This is the end fitting that carries gas into and out of a panel-mounted pressure regulator. Measure back from the crest of its sealing bead, a 7.85 mm circle standing 0.4 mm proud, which presses on a nickel gasket.

- The front must enter a 9/16-18 UNF female thread, bore 12.75 mm at least.
- A captive nut, 9.1 mm bore and 14.9 mm long, pushes on a shoulder 4.8 mm back. It slides until its rear is 28 mm back.
- The 316L body offers a square-ended stub 22 mm back: 8 mm outside, bored 6 mm for 2.5 mm, then 4.6 mm. The stub stands in a 21 mm recess in the body, which the nut covers, so tools reach this joint only through the bore.

Dry gas at 241 bar, 362 bar proof, and purge vacuum; 150 N sideways at the front. No thread or rubber in the gas, 0.4 µm Ra or smoother, helium leakage below 1e-9 mbar l/s. We need 8,000 a year.

The joint must be tight without a thread or rubber, and only the bore gives access. So I turn the gland from 316L, like the stub, and butt-weld it from inside. Electropolishing follows the weld.

- **Weld end:** 8 mm outside, opened from 4.6 to 6 mm for 2.5 mm. Both walls are then 1 mm and melt evenly; a straight bore would leave 1.7 mm against 1. At proof the inner face sees 36.2 × 25 / 7 = 129 MPa. The side load bends the seam at 150 × 22 / 34.4 = 96 MPa. Annealed 316L yields at about 170.
- **Neck:** 8.9 mm guides the nut with 0.1 mm a side. It runs to 15.5 mm back, so 2.4 mm still lies in the nut when that is fully back. Behind it, the 8 mm tube leaves 0.55 mm a side for the weld's outer bead.
- **Head:** 12.65 mm just passes the female thread. The nut's thrust goes straight through it to the gasket, not through the weld.
- **Bead:** a 0.8 mm radius, lapped at the crest, concentrates the force on a narrow line.

The part in FreeCAD (millimetres):

```python
"""Gland. The bead's top lies at z = 0."""

from math import radians, tan
import FreeCAD as App
import Part
from FreeCAD import Vector

FACE_X = 47
WELD_X = 25
TUBE_D = 8
WELD_BORE, WELD_LAND = 6, 2.5  # thins the wall to 1 on each side of the seam
PORT_BORE = 4.6
MOUTH_D = 6.2
BEAD_D, BEAD_R, BEAD_H = 7.85, 0.8, 0.4
NOSE_D, NOSE_L, HEAD_D, HEAD_L, NECK_D, NECK_L = 11.4, 1, 12.65, 4.8, 8.9, 15.5
GLAND_L = FACE_X - WELD_X
POINT_ANGLE = 140  # of a carbide drill

step = (HEAD_D - NOSE_D) / 2
chamfer = 0.2
mouth = (MOUTH_D - PORT_BORE) / 2
point = (WELD_BORE - PORT_BORE) / 2 / tan(radians(POINT_ANGLE / 2))

# Half section as (radius, height)
section = [
    (MOUTH_D / 2, -BEAD_H),
    (NOSE_D / 2 - chamfer, -BEAD_H),
    (NOSE_D / 2, -BEAD_H - chamfer),
    (NOSE_D / 2, -NOSE_L),
    (HEAD_D / 2, -NOSE_L - step),
    (HEAD_D / 2, -HEAD_L + chamfer),
    (HEAD_D / 2 - chamfer, -HEAD_L),
    (NECK_D / 2, -HEAD_L),
    (NECK_D / 2, -NECK_L),
    (TUBE_D / 2, -NECK_L - step),
    (TUBE_D / 2, -GLAND_L),
    (WELD_BORE / 2, -GLAND_L),
    (WELD_BORE / 2, -GLAND_L + WELD_LAND),
    (PORT_BORE / 2, -GLAND_L + WELD_LAND + point),
    (PORT_BORE / 2, -BEAD_H - mouth),
]
points = [Vector(r, 0, z) for r, z in section]
profile = Part.Face(Part.makePolygon(points + points[:1]))
gland = profile.revolve(Vector(0, 0, 0), Vector(0, 0, 1), 360)

bead = Part.makeTorus(BEAD_D / 2, BEAD_R, Vector(0, 0, -BEAD_R))
result = gland.fuse(bead).removeSplitter()
Part.show(result)
```
